- Front left leg of a small work table with two drawers; it carries the top's corner and joins the frame's side and front.
- Datum: the leg's axis, and its top end, 707 mm above the floor.
- Side apron, entering from the rear, centred 4 mm right of the axis: two tenons 50 high, 8 thick, 22 long, centred 47 and 127 mm down.
- Two front rails, entering from the right: each has twin tenons 14 high, 8 thick, 22 long, 11 mm before and behind the axis, centred 87 and 167 mm down.
- Top rail, dropped in from above on the right: a dovetail 14 long, 30 wide and 15 deep at its tip, sloping 8 degrees.
- Loads: 230 N down; 150 N sideways at the foot.
- It stands beside spiral-carved bedposts in dark red-brown wood.
- The shop's router can't turn the work while cutting.
- 60 a year.

The joints settle the upper end. A post 46 mm square and 196 mm long holds them all: the mortises are 23 mm deep, to the axis, and 8 mm of wood stays between the apron's and the rails'.

Below it the leg is turned from the same mahogany blank, so the foot's 150 N crosses no joint on its way up to the post. The most stressed neck is about 33 mm across and 449 mm up: 150 x 449 / 3,500 = 19 MPa, about a quarter of the wood's bending strength.

The spiral answers the bedposts: six right-handed strands, 44 mm across at the head and 34 at the ankle, one turn in 210 mm. With no turning axis on the router, it is carved from four sides in turn. The valleys are rounded, 2.5 mm at the head and 1.9 at the ankle, so a 3 mm ball cutter fits all the way. Rings and a peg foot finish the turning.

CAD program (FreeCAD, mm):

```python
"""Front left leg. The origin lies on its axis at the floor, 707 mm under the top end; x points right, y to the rear."""

import math
import FreeCAD as App
import Part
from FreeCAD import Vector

HEIGHT, TOP_T = 725, 18
CASE_W, POST, POST_L = 420, 46, 196
POMMEL_R, POMMEL_RISE = 24, 3  # the post's lower corners are turned back
TOP_RAIL_T, RAIL_T, OPENING_H = 17, 20, 60
UNDER = HEIGHT - TOP_T
LEG_X = (CASE_W - POST) / 2
SILLS = [UNDER - TOP_RAIL_T - OPENING_H - k * (OPENING_H + RAIL_T) for k in (0, 1)]  # what each drawer stands on
APRON_T = 18
TENON_T, MORTISE_L = 8, 23
APRON_TENON, APRON_TENONS = 50, [z + OPENING_H / 2 - UNDER for z in SILLS]
RAIL_TENON, RAIL_TENONS = 14, (-11, 11)
TAIL_L, TAIL_R, TAIL_SLOPE = 14, 5, 8  # routed dovetails with round backs
RAIL_TAIL = (30, 15)
BRACKET_RAIL_T = 18
APRON_X = CASE_W / 2 - BRACKET_RAIL_T - APRON_T / 2
ROPE_FOOT, ROPE_HEAD, ROPE_TIP_D, ROPE_D = 90, 403, 34, 44
STRANDS, STRAND_R, LEAD = 6, 9.5, 210
VALLEY_R = 2.5  # rounds the valleys between the strands at the head, with room for the cutter
FOOT = [(9.5, 0, 2), (12, 28, 60), (13.5, 40, 2), (16, 41, 1), (16.5, 44, 0.8), (23.5, 48.5, 2.4), (19, 52, 0.8),
        (23.5, 55.5, 2.4), (13.5, 63, 11), (13, ROPE_FOOT, 0)]
RINGS = [(18, ROPE_HEAD, 0), (18, 416, 15), (16, 422, 0.8), (24, 425.5, 2), (17.5, 429, 0.8), (21.5, 434, 10), (21.5, 443, 8),
         (16, 449, 5), (17, 454.5, 0.8), (22, 455, 1.2), (22, 460, 5), (16, 464.5, 0.8), (26, 469.5, 3.2),
         (16, 474, 0.8), (26, 478.5, 3), (16.5, 483, 0.8), (25, 486.5, 2.2), (18, 490, 0.8), (22, 491.5, 1),
         (22, UNDER - POST_L, 0)]


def turning(corners):
    """The solid that an outline with rounded corners sweeps about z."""
    points = [Vector(r, 0, z) for r, z, _ in corners]
    first, last = points[0], points[-1]
    edges, here = [], first
    for before, point, after, corner in zip(points, points[1:], points[2:], corners[1:]):
        radius = corner[2]
        if radius == 0:
            edges.append(Part.LineSegment(here, point).toShape())
            here = point
            continue
        back = (before - point).normalize()
        ahead = (after - point).normalize()
        half = back.getAngle(ahead) / 2
        reach = radius / math.tan(half)
        start, stop = point + back * reach, point + ahead * reach
        middle = point + (back + ahead).normalize() * (radius / math.sin(half) - radius)
        edges.append(Part.LineSegment(here, start).toShape())
        edges.append(Part.Arc(start, middle, stop).toShape())
        here = stop
    closing = [here, last, Vector(0, 0, last.z), Vector(0, 0, first.z)]
    if first.x > 0:
        closing.append(first)
    edges += Part.makePolygon(closing).Edges
    return Part.Face(Part.Wire(edges)).revolve(Vector(0, 0, 0), Vector(0, 0, 1), 360)


def polar(radius, turn):
    """A point at a radius, its angle counted in strands."""
    angle = 2 * math.pi * turn / STRANDS
    return Vector(radius * math.cos(angle), radius * math.sin(angle), 0)


def rope_section():
    """The strands at the head of the rope."""
    strand_at = ROPE_D / 2 - STRAND_R
    half = math.pi / STRANDS
    valley_at = strand_at * math.cos(half) + math.sqrt(
        (STRAND_R + VALLEY_R) ** 2 - (strand_at * math.sin(half)) ** 2
    )

    def meeting(strand, valley):
        """Where a strand runs into the round of a valley."""
        centre = polar(strand_at, strand)
        return centre + (polar(valley_at, valley) - centre) * (STRAND_R / (STRAND_R + VALLEY_R))

    edges = []
    for k in range(STRANDS):
        start, stop = meeting(k, k + 0.5), meeting(k + 1, k + 0.5)
        edges.append(Part.Arc(start, polar(valley_at - VALLEY_R, k + 0.5), stop).toShape())
        edges.append(Part.Arc(stop, polar(ROPE_D / 2, k + 1), meeting(k + 1, k + 1.5)).toShape())
    return Part.Wire(edges)


def rope_at(z):
    """The size of the rope at a height, as a share of its head's, and its right-handed twist there."""
    down = (ROPE_HEAD - z) / (ROPE_HEAD - ROPE_FOOT)
    return 1 - (1 - ROPE_TIP_D / ROPE_D) * down ** 2, 360 * (z - ROPE_HEAD) / LEAD


def leg_shaft(stations=45):
    """All that is turned and carved, from the floor to the post."""
    section, sections = rope_section(), []
    for k in range(stations + 1):
        z = ROPE_FOOT + (ROPE_HEAD - ROPE_FOOT) * k / stations
        size, twist = rope_at(z)
        sections.append(
            section.scaled(size).rotated(Vector(0, 0, 0), Vector(0, 0, 1), twist).translated(Vector(0, 0, z))
        )
    rope = Part.makeLoft(sections, True, False, False, 8)
    return rope.fuse(turning([(0, 0, 0), *FOOT])).fuse(turning(RINGS))


def pommel():
    """The cone that trims the lower corners of the post."""
    return [(POMMEL_R, UNDER - POST_L, 0), (POST / 2 * 2 ** 0.5 + 0.5, UNDER - POST_L + POMMEL_RISE, 0)]


def mortise(centre, length, across, depth):
    """An upright mortise with round ends, from the centre of its mouth."""
    side_by = across * (TENON_T / 2)
    up, tip = Vector(0, 0, (length - TENON_T) / 2), Vector(0, 0, length / 2)
    a, b = centre - up + side_by, centre + up + side_by
    c, d = centre + up - side_by, centre - up - side_by
    outline = Part.Wire([
        Part.LineSegment(a, b).toShape(),
        Part.Arc(b, centre + tip, c).toShape(),
        Part.LineSegment(c, d).toShape(),
        Part.Arc(d, centre - tip, a).toShape(),
    ])
    return Part.Face(outline).extrude(depth)


def tail_outline(x, radius):
    """The outline of the dovetail socket at x, where its corners have this radius."""
    width, thickness = RAIL_TAIL
    y, z = width / 2 - TAIL_R, thickness - TAIL_R
    arcs = []
    for k, (cy, cz) in enumerate([(y, z), (-y, z), (-y, -z), (y, -z)]):
        angles = [math.radians(90 * k + turn) for turn in (0, 45, 90)]
        arcs.append([Vector(x, cy + radius * math.cos(a), UNDER + cz + radius * math.sin(a)) for a in angles])
    edges = []
    for arc, following in zip(arcs, arcs[1:] + arcs[:1]):
        edges.append(Part.Arc(*arc).toShape())
        edges.append(Part.LineSegment(arc[2], following[0]).toShape())
    return Part.Wire(edges)


side = -1
end = -1

inner_x, inner_y = -side * POST / 2, -end * POST / 2
post = Part.makeBox(POST, POST, POST_L, Vector(-POST / 2, -POST / 2, UNDER - POST_L))
post = post.common(turning([*pommel(), (POST, UNDER, 0)]))

# mortises for the side apron
apron_mortises = [
    mortise(Vector(side * (APRON_X - LEG_X), inner_y, UNDER + z), APRON_TENON,
            Vector(1, 0, 0), Vector(0, end * MORTISE_L, 0))
    for z in APRON_TENONS
]

# twin mortises and a dovetail socket for the front rails
rail_mortises = [
    mortise(Vector(inner_x, y, z - RAIL_T / 2), RAIL_TENON,
            Vector(0, 1, 0), Vector(side * MORTISE_L, 0, 0))
    for y in RAIL_TENONS for z in SILLS
]
mouth_r = TAIL_R - TAIL_L * math.tan(math.radians(TAIL_SLOPE))
socket = Part.makeLoft(
    [tail_outline(inner_x + side * TAIL_L, TAIL_R), tail_outline(inner_x, mouth_r)], True, True
)

result = post.cut([*apron_mortises, *rail_mortises, socket]).fuse(leg_shaft())
Part.show(result)
```
